A tube rack is set on a base plate by hand, often without looking. Its two front feet must lead it into place. Measure from the underside of the rack's floor sheet, which rests on the base once the rack is seated.

- Seat in the base: a cone 15.8 mm across at the surface, its flank falling at 31° to the surface, with a drain hole of 7 in the middle.
- Above the foot: floor sheet 1.2 thick with a 3.4 hole, then a post with an M3 thread 8 deep.
- It must slip in when the rack is 3 mm off, and then hold it within 0.3 to any side.
- The seated rack's weight belongs on the floor sheet, not on the feet. While it is slid about, four feet carry its 3 kg.
- Lifting the rack by 3 mm must free it.
- Solvents and dilute acid.
- 1,200 a year.

A round cone that matches the seat centres in every direction and needs no alignment when fitted, so it is a plain turned part. I choose 303: it turns well and bears the spills once passivated.

The foot is 14 mm across with a 0.4 mm rim, then tapers at the seat's 31° to a tip of 7.7 mm, 2.3 mm below the sheet. The tip's radius is 3.8 mm and the mouth's 7.9 mm, so it still drops in from 4 mm aside. At the rim's lower edge the seat's radius is 7.23 mm against the foot's 7, which leaves 0.23 mm of play.

That play also keeps the cone from bearing, so the weight stays on the sheet. A lift of 2.3 mm frees it.

One countersunk M3 screw goes up through the middle into the post. Its 6.7 mm countersink leaves a land of about 0.5 mm round the tip, on which the rack slides.

CAD program (FreeCAD, mm):

```python
"""Front rack foot."""

import math

import FreeCAD as App
import Part
from FreeCAD import Vector

CLEAR = {2: 2.4, 3: 3.4, 4: 4.5}
COUNTERSINK = 6.72  # ISO 10642 M3
CONE_DS = (14, 23)
CONE_H = 2.3
CONE_RIM = 0.4
CONE_SLOPE = 31


def countersink(point, d, mouth, depth):
    hole = Part.makeCylinder(d / 2, depth, point)
    sink = Part.makeCone(mouth / 2, d / 2, (mouth - d) / 2, point)
    return hole.fuse(sink)


def cone_tip(d):
    return d - 2 * (CONE_H - CONE_RIM) / math.tan(math.radians(CONE_SLOPE))


d = CONE_DS[0]

cone = Part.makeCone(cone_tip(d) / 2, d / 2, CONE_H - CONE_RIM, Vector(0, 0, -CONE_H))
rim = Part.makeCylinder(d / 2, CONE_RIM, Vector(0, 0, -CONE_RIM))
foot = cone.fuse(rim)
foot = foot.cut(countersink(Vector(0, 0, -CONE_H), CLEAR[3], COUNTERSINK, CONE_H))

result = foot.removeSplitter()
Part.show(result)
```
